Design the fixed half of a damper lock, one per machine, 12 a year. The damper is a 194 mm blade in an exhaust pipe at up to 250 Pa; someone sets it by hand and clamps it.

Take the shaft's axis as datum. The shaft is 11.5 mm across and turns in a stainless boss 20 mm outside with a 12 mm bore. Your part is fixed flat on the boss's outer end, and the shaft passes through it without touching. On its other face lies the handle, a 3 mm plate that turns with the shaft. The handle has an arc slot at 45 mm radius, and an M6 × 10 wing screw goes through the slot into your part. The screw clamps the handle, and the slot's ends stop against it. There is solvent vapour about, and nobody to hold a nut behind.

With nobody to hold a nut, the wing screw needs its thread in the tab, and that sets the thickness. I take 6.35 mm 304 plate, which gives M6 about six turns. The 10 mm screw has 7 mm left after the handle, so it uses the whole thread. The plate is laser-cut and tapped, and welds to the boss.

The shaft's hole is 12.5 mm against the boss's 12 mm. The shaft therefore bears in the boss alone, even if the tab is welded slightly off centre.

The tab is 28 mm wide, which leaves a 4 mm ledge round the 20 mm boss for a fillet weld. It runs 12 mm past the screw's centre, so 9 mm of metal remains beyond the thread. The corners have a 10 mm radius, as hands work here.

The air's load is small. The blade sees at most 250 Pa × 0.0296 m² = 7.4 N; even if that acted halfway out, 49 mm off the shaft, it would put only 8 N on the screw.

CAD program (OpenSCAD, mm):

```openscad
// Damper tab.

$fn = 96;

LINK_T = 6.35;
DAMPER_SHAFT = 12;
DAMPER_LOCK = 45;
eps = 0.01;

// A rectangle with corners of radius r, extruded along z.
// x and y are spans, each given as its two ends.
module block(x, y, h, r) {
    linear_extrude(h)
        translate([x[0] + r, y[0] + r])
            offset(r)
                square([x[1] - x[0] - 2 * r, y[1] - y[0] - 2 * r]);
}

// Holes along z through a plate of thickness h.
module holes(d, h, at = [[0, 0]]) {
    for (p = at)
        translate([p[0], p[1], -eps])
            cylinder(d = d, h = h + 2 * eps);
}

difference() {
    block([-14, DAMPER_LOCK + 12], [-14, 14], LINK_T, 10);
    holes(DAMPER_SHAFT + 0.5, LINK_T);
    holes(6, LINK_T, [[DAMPER_LOCK, 0]]);
}
```
